- Guards three power leads where they pass through a motor's aluminium housing.
- Datum: the housing's outer flat, with depth measured inward.
- Opening: a round-ended slot, 15 × 8 mm, with sharp machined edges. The wall is 16.7 mm thick at the middle and 17.1 mm at the slot's ends.
- Leads: 2.8 mm across, side by side at 3.4 mm pitch.
- It is slid down over the leads and pushed in from outside. It must not work loose.
- Above the flat, a box leaves ample height, but its wall runs along one long side of the slot, 1 mm from the edge.
- Housing at 100 °C, with vibration.
- 1,500 a year.

Heat and the push-in fit decide this one. Silicone stays soft at 100 °C and can be squeezed through the slot.

The body is 15.6 × 8.6 mm, 0.3 mm a side over the slot, so it grips. A lip 1.5 mm thick stops it at the outer flat. It stands out 0.75 mm a side from the slot, which leaves 0.25 mm to the box's wall, so it can't be made wider on that side. At the inner end a barb stands out 0.75 mm a side from the slot. It starts 17.4 mm down, just past the thickest part of the wall, and springs out there. Its end tapers so that it enters the slot easily.

The bore is 11 × 4 mm. Three leads in a row take up 9.6 × 2.8 mm, so they pass without force, and about 2 mm of rubber keeps them off the metal. The mould parts lengthwise, which frees the lip and barb, and a slide carries the core for the bore.

The part in CadQuery (millimetres):

```python
"""Lead grommet. Slid down over the leads, it lines their slot; the barb springs out inside the housing."""

import cadquery as cq

LEAD_SLOT_L, LEAD_SLOT_W, GROMMET_WALL = 15, 8, 2
GROMMET_L, GROMMET_LIP, GROMMET_TIGHT, GROMMET_BARB = 18.6, 1.5, 0.6, 1.2


def grommet_bore():
    return cq.Workplane("XY").slot2D(LEAD_SLOT_L - 2 * GROMMET_WALL, LEAD_SLOT_W - 2 * GROMMET_WALL)


grommet = (
    cq.Workplane("XY")
    .slot2D(LEAD_SLOT_L + GROMMET_TIGHT, LEAD_SLOT_W + GROMMET_TIGHT)
    .extrude(GROMMET_BARB - GROMMET_L)
)
barb = (
    cq.Workplane("XY")
    .workplane(offset=GROMMET_BARB - GROMMET_L)
    .slot2D(LEAD_SLOT_L + GROMMET_LIP, LEAD_SLOT_W + GROMMET_LIP)
    .extrude(-GROMMET_BARB, taper=40)
)
lip = (
    cq.Workplane("XY")
    .slot2D(LEAD_SLOT_L + GROMMET_LIP, LEAD_SLOT_W + GROMMET_LIP)
    .extrude(GROMMET_LIP)
)
grommet = grommet.union(barb).union(lip).cut(grommet_bore().extrude(GROMMET_L, both=True))

result = grommet
```
